Eight leads leave a motor housing through a slot, and a pull or push on the cable must not reach their solder joints. Measure forward from the housing's inner floor, and radii from the motor's axis. A bearing boss of 10.4 to 10.6 mm radius lies below. A cover comes on last, with its roof at about 18.9 mm radius and a channel 8.2 mm wide outside 17 mm. Further in there is 10.6 mm of width. The cover's comb stands 7.1 mm ahead of the floor, outside 14.9 mm radius, and the floor is cut away outside 13.5 mm radius. Five 1.5 mm leads can be threaded in before soldering. Three of 1.7 mm, 2.4 mm apart, arrive from outside with the cover. The motor's case may reach 95 °C. 40,000 a year.

The two sets of leads arrive differently, so they are held differently. The five thin ones go through closed holes of 1.3 mm at 14 to 14.5 mm radius. The three thick ones drop into grooves 1.5 mm wide that open outward. Both are 0.2 mm under the lead, so the rubber grips.

The top stands at 19.4 mm radius, about 0.5 mm above the cover's roof, which squeezes the block onto the bearing boss and closes it round the leads. The upper part is 8 mm wide to enter the cover's channel; below it the block is 10.2 mm.

A foot, 6.7 mm long, reaches back along the boss to 0.3 mm from the floor, at a radius where the floor is not cut away. A pull sets it on the floor, and a push sets the front face on the comb.

NBR bears the warmth. The shape is moulded with one straight pull from its flat end.

The part in FreeCAD (millimetres):

```python
"""Lead grommet. Grips the leads between the bearing boss and the cover. A pull sets its foot on the housing's floor, and a push sets it on the cover's comb.

The z axis is the motor's. z = 0 is the front face, 7 mm ahead of the floor, and z runs back toward the floor; x points outward through the slot.
REAR_FLOOR_Z and GROMMET_Z are counted from the housing's front rim.
"""

import FreeCAD as App
import Part
from FreeCAD import Vector

LEAD_IN = 0.3
MOTOR_D = 42
REAR_BELL_L = 36
REAR_WALL = 2.5
REAR_FLOOR_Z = REAR_BELL_L - REAR_WALL
GROMMET_Z, GROMMET_L, GROMMET_W, GROMMET_NECK_W = 26.5, 3.5, 10.2, 8
GROMMET_SEAT_R, GROMMET_FOOT_R, GROMMET_SHOULDER_R, GROMMET_TOP_R = 10.4, 12.6, 16.6, 19.4  # the cover's roof presses it down by 0.5
PHASE_ROW, PHASE_PITCH, SIGNAL_ROW, SIGNAL_PITCH, LEAD_GRIP = 17.8, 2.4, 14, 1.9, 0.2
PHASE_WIRE_D = 1.7
SIGNAL_WIRE_D = 1.5


def cylinder(r, length):
    """Cylinder on the motor's axis, with its seam on the -x side, clear of the grommet."""
    return Part.makeCylinder(r, length).rotated(Vector(0, 0, 0), Vector(0, 0, 1), 180)


def lead_grooves(row):
    """Three grooves for the phase leads, open toward +x."""
    r = (PHASE_WIRE_D - LEAD_GRIP) / 2
    end = row + 2 * PHASE_PITCH
    grooves = []
    for i in (-1, 0, 1):
        y = i * PHASE_PITCH
        top, bottom = Vector(row, y + r, 0), Vector(row, y - r, 0)
        arc = Part.Arc(top, Vector(row - r, y, 0), bottom).toShape()
        sides = Part.makePolygon([bottom, Vector(end, y - r, 0), Vector(end, y + r, 0), top])
        grooves.append(Part.Face(Part.Wire([arc] + sides.Edges)))
    return Part.makeCompound(grooves)


foot_l = REAR_FLOOR_Z - LEAD_IN - GROMMET_Z
steps = []
for r, width, length in ((GROMMET_FOOT_R, GROMMET_W, foot_l), (GROMMET_SHOULDER_R, GROMMET_W, GROMMET_L), (GROMMET_TOP_R, GROMMET_NECK_W, GROMMET_L)):
    strip = Part.makeBox(MOTOR_D, width, length, Vector(0, -width / 2, 0))
    steps.append(cylinder(r, length).common(strip))
grommet = steps[0].multiFuse(steps[1:])
grommet = grommet.cut(cylinder(GROMMET_SEAT_R, foot_l)).removeSplitter()

grommet = grommet.cut(lead_grooves(PHASE_ROW).extrude(Vector(0, 0, GROMMET_L)))
for i in range(-2, 3):
    grommet = grommet.cut(Part.makeCylinder((SIGNAL_WIRE_D - LEAD_GRIP) / 2, foot_l, Vector(SIGNAL_ROW, i * SIGNAL_PITCH, 0)))

result = grommet.removeSplitter()
Part.show(result)
```
